Design the base that carries a palletizing robot's turning reducer and ties it to the floor with M20 anchors; 300 a year. Heights are from the floor, other positions from the turning axis. The reducer's fixed face sits 184 mm up, with a 310 mm pilot and twelve M16 threads on a 250 mm circle that open downward. An 80 mm cable sleeve passes through its middle, and the cables need a loop below it and a way out to a 190 x 126 mm connector plate at the rear. A stop block 80 long and 54 wide sits 246 mm behind the axis, 196 up, and is pushed sideways with 25 kN.

The reducer's fixed face also has an 8 mm dowel, 125 mm in front of the axis, and a grease outlet 102 mm from the axis, 30 degrees to the right of front, which needs a way out to an M12 plug. The sleeve's collar takes four M5 screws on a 92 mm circle, the stop block two M12 52 mm apart, and the connector plate four M5 at 174 x 110 mm, centred 112 mm up. A 408 mm cover closes the underside with six M6 on a 352 mm circle. The base also holds a battery in an M20 x 1.5 thread, an M6 earth screw and a cable tie's bracket on two M6.

The arm tilts the base with up to 12 kN m. Two truck forks of 120 x 50 mm must pass through it, and it should stay within 800 x 800 mm, in a dry hall.

Tilting governs, so the base wants to be wide and stiff, and its weight does no harm: sand-cast iron. The plate is 720 x 700 mm and stands on four corner feet, so only those are milled to meet the floor. Each corner has one anchor hole. A second, 50 mm further in both ways, would be only 71 mm from it, and drilled-in M20 anchors want about 100 mm between them. One is enough, even as the arm leans over the corners, where one anchor may hold alone, 856 mm from the opposite one: 12 / 0.856 = 14 kN of pull, which an M20 anchor bears in sound concrete.

A drum of 197 mm radius carries the reducer on a 27 mm ceiling, through which the M16 screws go up. A core leaves a room of 160 mm radius under it for the cable loop, with a duct into the rear box. Four ribs brace the drum toward the corners.

An arch over the plate forms the fork pockets, 134 mm wide between drum and wall.

Two screws alone shouldn't take the stop's 25 kN. The block stands in a channel 7 mm deep, milled in a cast pad: 25,000 / (80 x 7) = 45 MPa on its side, which iron bears easily.

CAD program (FreeCAD, mm):

```python
"""Base."""

import math

import FreeCAD as App
import Part
from FreeCAD import Vector

UP, DOWN, LEFT, RIGHT, FORE, AFT = (0, 0, 1), (0, 0, -1), (0, 1, 0), (0, -1, 0), (1, 0, 0), (-1, 0, 0)
DRAFT = 1.2
LEAD = 0.5
PIN_PLAY = 0.02
PITCH = {3: 0.5, 4: 0.7, 5: 0.8, 6: 1, 8: 1.25, 10: 1.5, 12: 1.75, 16: 2, 20: 1.5}  # M20 is the fine thread of panel fittings
CLEAR = {3: 3.4, 4: 4.5, 5: 5.5, 6: 6.6, 8: 9, 10: 11, 12: 13.5, 16: 17.5}
POINT = 0.3
DOWEL = (8, 16)
DOWEL_PROUD = 6
DOWEL_SLOT = (DOWEL[0] + PIN_PLAY, 10, DOWEL_PROUD + 2)  # wide, long, deep: the pilot centres the reducer, so its dowel has room along the radius


def at(point, way=UP):
    """A place whose z points along way, and whose x points forward where it can."""
    way = Vector(*way).normalize()
    ahead = Vector(*LEFT) if abs(way.y) < 1e-9 and abs(way.x) > 1e-9 else Vector(*FORE) - way * way.x
    return App.Placement(Vector(*point), App.Rotation(ahead, way.cross(ahead), way, "ZXY"))


def polar(r, angle):
    return (r * math.cos(math.radians(angle)), r * math.sin(math.radians(angle)))


def ring(r, count, start=0):
    return [polar(r, start + 360 * k / count) for k in range(count)]


def pair(apart):
    return [(-apart / 2, 0), (apart / 2, 0)]


def corners(x, y):
    return [(x, y), (-x, y), (-x, -y), (x, -y)]


def level(z, way=UP):
    return at((0, 0, z), way)


def radial(r, angle, z):
    """A place on a round wall, looking outward."""
    return at((*polar(r, angle), z), (*polar(1, angle), 0))


def stairs(steps, lead=0, point=0):
    """The profile of a stepped hole under z = 0; each step is (across, deep), deeper than the one before."""
    profile, top = [(0, 0)], 0
    for across, deep in steps:
        profile += [(across / 2 + lead, 0), (across / 2, -lead)] if lead and not top else [(across / 2, -top)]
        profile.append((across / 2, -deep))
        top = deep
    return profile + [(0, -top - point * steps[-1][0])]


def spun(profile):
    points = [Vector(r, 0, z) for r, z in profile]
    return Part.Face(Part.makePolygon(points + points[:1])).revolve(Vector(), Vector(0, 0, 1), 360)


def holes(place, spots, steps, lead=0, point=0):
    """A pattern of holes, entering the xy plane of place from its +z side."""
    hole = spun(stairs(steps, lead, point))
    return [hole.transformed((place * App.Placement(Vector(x, y, 0), App.Rotation())).toMatrix()) for x, y in spots]


def tapped(place, spots, size, deep, through=False):
    steps = [(size, deep)]
    if not through:
        steps.append((size - PITCH[size], deep + 2 * PITCH[size]))
    return holes(place, spots, steps)


def clear(place, spots, size, deep):
    return holes(place, spots, [(CLEAR[size], deep)])


def drilling(place, spot, d, deep):
    """A blind way for grease."""
    return holes(place, [spot], [(d, deep)], point=POINT)


def joined(stops):
    """A wire through stops, each a point or the three points of an arc."""
    edges = []
    for here, after in zip(stops, stops[1:] + stops[:1]):
        if len(here) == 3:
            edges.append(Part.Arc(*here).toShape())
        if (here[-1] - after[0]).Length > 1e-6:
            edges.append(Part.LineSegment(here[-1], after[0]).toShape())
    return Part.Wire(edges)


def outline(points):
    """A wire through corners (u, v), or (u, v, radius) where one is rounded."""
    stops = []
    for before, here, after in zip(points[-1:] + points[:-1], points, points[1:] + points[:1]):
        p = Vector(here[0], here[1], 0)
        a = (Vector(before[0], before[1], 0) - p).normalize()
        b = (Vector(after[0], after[1], 0) - p).normalize()
        r, half = sum(here[2:]), a.getAngle(b) / 2
        if r:
            middle = (a + b).normalize() * (r / math.sin(half) - r)
            stops.append([p + a * (r / math.tan(half)), p + middle, p + b * (r / math.tan(half))])
        else:
            stops.append([p])
    return joined(stops)


def panel(u0, u1, v0, v1, r=0):
    return [(u0, v0, r), (u1, v0, r), (u1, v1, r), (u0, v1, r)]


def narrowed(points, inset):
    """The corners of a rectangle, moved inward."""
    u_mid = (min(p[0] for p in points) + max(p[0] for p in points)) / 2
    v_mid = (min(p[1] for p in points) + max(p[1] for p in points)) / 2
    return [(u - math.copysign(inset, u - u_mid), v - math.copysign(inset, v - v_mid), *(r - inset for r in radius if r))
            for u, v, *radius in points]


def rounded(solid, z, r):
    """The solid with its rim at z rounded."""
    return solid.makeFillet(r, [e for e in solid.Edges if abs(e.CenterOfMass.z - z) < 1e-3])


def prism(points, axis, start, end, draft=0, edge=0):
    """The outline drawn along an axis (x: it shows y, z; z: x, y), narrowing by draft, its far rim rounded by edge."""
    near = outline(points).translated(Vector(0, 0, start))
    if draft:
        inset = abs(end - start) * math.tan(math.radians(draft))
        far = outline(narrowed(points, inset)).translated(Vector(0, 0, end))
        solid = Part.makeLoft([near, far], True, True)
    else:
        solid = Part.Face(near).extrude(Vector(0, 0, end - start))
    if edge:
        solid = rounded(solid, end, edge)
    return solid.rotated(Vector(), Vector(1, 1, 1), 120) if axis == "x" else solid


def drum(r, start, end, edge=0):
    """A round prism with draft, its upper rim rounded by edge, its seam toward the connector box."""
    high = end - start
    solid = Part.makeCone(r, r - high * math.tan(math.radians(DRAFT)), high, Vector(0, 0, start))
    solid = solid.rotated(Vector(), Vector(0, 0, 1), 180)
    return rounded(solid, end, edge) if edge else solid


PLUG, GREASE_WAY = 12, 10  # the thread of the grease outlet's plug; the grease way in the reducer, 2 mm wider than the one that meets it here
J1_CARRIER_D = 310
J1_CARRIER_Z = 184
J1_FIXED_RING = ring(125, 12, 15)
J1_DOWEL = (125, 0)  # in the reducer's fixed part
DRAIN_R = 102
DRAIN_ANGLE = -30
DRAIN_Z = 170
PLATE_X, PLATE_Y, PLATE_R, PLATE_Z = 360, 350, 75, (18, 45)
FOOT_STEPS = [(172, 178, 70, 10), (194, 200, 50, 0)]  # inner corner x, y, its radius, underside
DRUM_R, DRUM_Z, SEAT_R, SEAT_Z = 197, 180, 184, 188
POCKET_X, POCKET_Z, POCKET_WALL = 107, 168, 14
BOX_X, BOX_Y, BOX_Z, DUCT_Y, DUCT_Z = -358, 95, 176, 78, (62, 156)
ROOM_R, CEILING_Z, CEILING_D = 160, 157, 276
RIB = [(190, 40), (292, 40), (292, 48), (226, 74, 110), (202, 148), (190, 148)]
RIB_WIDE = 20
COVER_D, COVER_THICK, COVER_RING = 408, 3, ring(176, 6, 30)
SLEEVE_D = 80
SLEEVE_RING = ring(46, 4, 45)
STOP_X, STOP_Z, STOP_SIZE, STOP_SCREWS = -246, 196, (80, 54, 40), pair(52)  # the J1 stop's block
STOP_PAD, STOP_PAD_Z, STOP_PLAY = (-288, -192, 60, 8), 203, 0.6  # from x, to x, half width, corner; the block stands in a channel, whose sides take the blow
PANEL_Z = 112
PANEL_SCREWS = corners(87, 55)
BATTERY_AT, EARTH_AT = (-235, -95.3, 141), (0, -86)  # the battery's holder in the right wall of the connector box, the earth screw in the base
BASE_SEAT = holes(level(SEAT_Z), [(0, 0)], [(J1_CARRIER_D, SEAT_Z - J1_CARRIER_Z)], LEAD)
BASE_COVER_SEAT = holes(level(PLATE_Z[0], DOWN), [(0, 0)], [(COVER_D + 2, COVER_THICK)], LEAD)
BASE_CEILING = holes(level(CEILING_Z, DOWN), [(0, 0)], [(SLEEVE_D, J1_CARRIER_Z - CEILING_Z)], LEAD)
ANCHORS = holes(level(PLATE_Z[1]), corners(305, 300), [(40, 2), (22, PLATE_Z[1])])  # M20 floor anchors, one in each corner, on washers ISO 7089
FLOOR_DOWELS = holes(level(PLATE_Z[1]), corners(305, 250), [(12, PLATE_Z[1])])
BASE_REDUCER_HOLES = clear(level(CEILING_Z, DOWN), J1_FIXED_RING, 16, J1_CARRIER_Z - CEILING_Z)
BASE_COVER_TAPS = tapped(level(PLATE_Z[0] + COVER_THICK, DOWN), COVER_RING, 6, 15)
BASE_SLEEVE_TAPS = tapped(level(CEILING_Z, DOWN), SLEEVE_RING, 5, 12)
BASE_EARTH_TAP = tapped(at((*EARTH_AT, CEILING_Z), DOWN), [(0, 0)], 6, 12)
BASE_BATTERY_TAP = tapped(at(BATTERY_AT, RIGHT), [(0, 0)], 20, 20, True)
BASE_STOP_TAPS = tapped(at((STOP_X, 0, STOP_Z)), STOP_SCREWS, 12, 22)
PANEL_PLACE = at((BOX_X, 0, PANEL_Z), AFT)
BASE_PANEL_TAPS = tapped(PANEL_PLACE, PANEL_SCREWS, 5, 12)
BASE_CLAMP_X, CLAMP_SCREWS = -74, [(0, -12), (0, 12)]  # the harness is tied here, and twists in its loop and in the sleeve
BASE_CLAMP_TAPS = tapped(at((BASE_CLAMP_X, 0, CEILING_Z), DOWN), CLAMP_SCREWS, 6, 15)
DRAIN_MOUTH = DRUM_R - (DRAIN_Z - PLUG - PLATE_Z[1]) * math.tan(math.radians(DRAFT))  # clear of the drum's draft
BASE_DRAIN = holes(radial(DRAIN_MOUTH, DRAIN_ANGLE, DRAIN_Z), [(0, 0)], [(PLUG, 14), (PLUG - PITCH[PLUG], DRUM_R - DRAIN_R + 4)], point=POINT)  # under the J1 reducer
BASE_DRAIN_WAY = drilling(level(J1_CARRIER_Z), polar(DRAIN_R, DRAIN_ANGLE), GREASE_WAY - 2, J1_CARRIER_Z - DRAIN_Z)


def dowel_slot(x, y, z):
    """A slot along x, under z."""
    wide, long, deep = DOWEL_SLOT
    r, half = wide / 2, (long - wide) / 2
    wire = joined([
        [Vector(half, -r, 0), Vector(half + r, 0, 0), Vector(half, r, 0)],
        [Vector(-half, r, 0), Vector(-half - r, 0, 0), Vector(-half, -r, 0)],
    ])
    return Part.Face(wire).extrude(Vector(0, 0, -deep)).translated(Vector(x, y, z))


def cove(inside, wall):
    """The section of the fillet between the base plate and a wall."""
    out, z = math.copysign(1, wall), PLATE_Z[1]
    return [(inside, z - 1), (wall + out * 10, z - 1), (wall - out * 0.2, z + 0.3, 8), (wall - out * 1.4, z + 12), (inside, z + 12)]


def base_casting():
    pads = []
    for i, j in corners(1, 1):
        for k, (x, y, r, z) in enumerate(FOOT_STEPS):
            out_x, out_y = i * (PLATE_X - k * 0.4), j * (PLATE_Y - k * 0.4)
            foot = [(i * x, j * y, r), (out_x, j * y), (out_x, out_y, PLATE_R), (i * x, out_y)]
            pads.append(prism(foot, "z", PLATE_Z[0], z, DRAFT))

    # fork pockets
    arch = prism(panel(-POCKET_X, POCKET_X, 4 - PLATE_Y, PLATE_Y - 4), "z", PLATE_Z[1], POCKET_Z, DRAFT)
    ends = [e for e in arch.Edges if abs(e.CenterOfMass.z - POCKET_Z) < 1e-3 and abs(e.CenterOfMass.y) > 1]
    arch = arch.makeFillet(POCKET_WALL, ends)
    inner = PLATE_Y - 5 - POCKET_WALL
    arch = arch.cut(prism(panel(-inner, inner, PLATE_Z[1] - 1, POCKET_Z - POCKET_WALL, 8), "x", -2 * POCKET_X, 2 * POCKET_X))
    pads.append(arch)

    pads.append(drum(DRUM_R, PLATE_Z[1], DRUM_Z, 4))
    section = Part.Face(outline(cove(-ROOM_R, -DRUM_R))).rotated(Vector(), Vector(1, 0, 0), 90)
    pads.append(section.revolve(Vector(), Vector(0, 0, 1), 360))
    for side in (1, -1):
        pads.append(prism(cove(0, side * (BOX_Y + 2)), "x", BOX_X + 2, 0))
    pads.append(drum(SEAT_R, DRUM_Z, SEAT_Z))

    # connector box, with the pad for the J1 stop
    box = prism(panel(BOX_X - 6, 0, -BOX_Y - 2, BOX_Y + 2), "z", PLATE_Z[1], BOX_Z, DRAFT, 4)
    pads.append(box.cut(prism(panel(-2 * BOX_Y, 2 * BOX_Y, PLATE_Z[1], DRUM_Z), "x", BOX_X, BOX_X - 20)))
    pads.append(prism(panel(*STOP_PAD[:2], -STOP_PAD[2], *STOP_PAD[2:]), "z", BOX_Z, STOP_PAD_Z, DRAFT, 3))

    rib = prism(RIB, "z", -RIB_WIDE, RIB_WIDE).rotated(Vector(), Vector(1, 0, 0), 90)
    rib = rib.common(prism(panel(0, PLATE_X, -RIB_WIDE / 2, RIB_WIDE / 2), "z", PLATE_Z[0], DRUM_Z, DRAFT))
    for angle in range(45, 360, 90):
        pads.append(rib.rotated(Vector(), Vector(0, 0, 1), angle))

    casting = prism(panel(-PLATE_X, PLATE_X, -PLATE_Y, PLATE_Y, PLATE_R), "z", *PLATE_Z, DRAFT, 3)
    for pad in pads:
        casting = casting.fuse(pad)

    # the room for the cables
    casting = casting.cut(drum(ROOM_R, PLATE_Z[0], CEILING_Z + 3, 6))
    casting = casting.fuse(Part.makeCylinder(CEILING_D / 2, 4, Vector(0, 0, CEILING_Z)))
    casting = casting.cut(prism(panel(-DUCT_Y, DUCT_Y, *DUCT_Z, 10), "x", BOX_X, -ROOM_R / 2))
    return casting.removeSplitter()


base = base_casting()
for seat in (BASE_SEAT, BASE_COVER_SEAT, BASE_CEILING):
    base = base.cut(seat)
channel = STOP_SIZE[1] + STOP_PLAY
base = base.cut(prism(panel(*STOP_PAD[:2], -channel / 2, channel / 2), "z", STOP_Z, STOP_PAD_Z))
base = base.cut(dowel_slot(*J1_DOWEL, J1_CARRIER_Z))
for pattern in (ANCHORS, FLOOR_DOWELS, BASE_REDUCER_HOLES, BASE_COVER_TAPS, BASE_SLEEVE_TAPS, BASE_EARTH_TAP, BASE_BATTERY_TAP,
                BASE_STOP_TAPS, BASE_PANEL_TAPS, BASE_CLAMP_TAPS, BASE_DRAIN_WAY, BASE_DRAIN):
    base = base.cut(pattern)

result = base
Part.show(result)
```
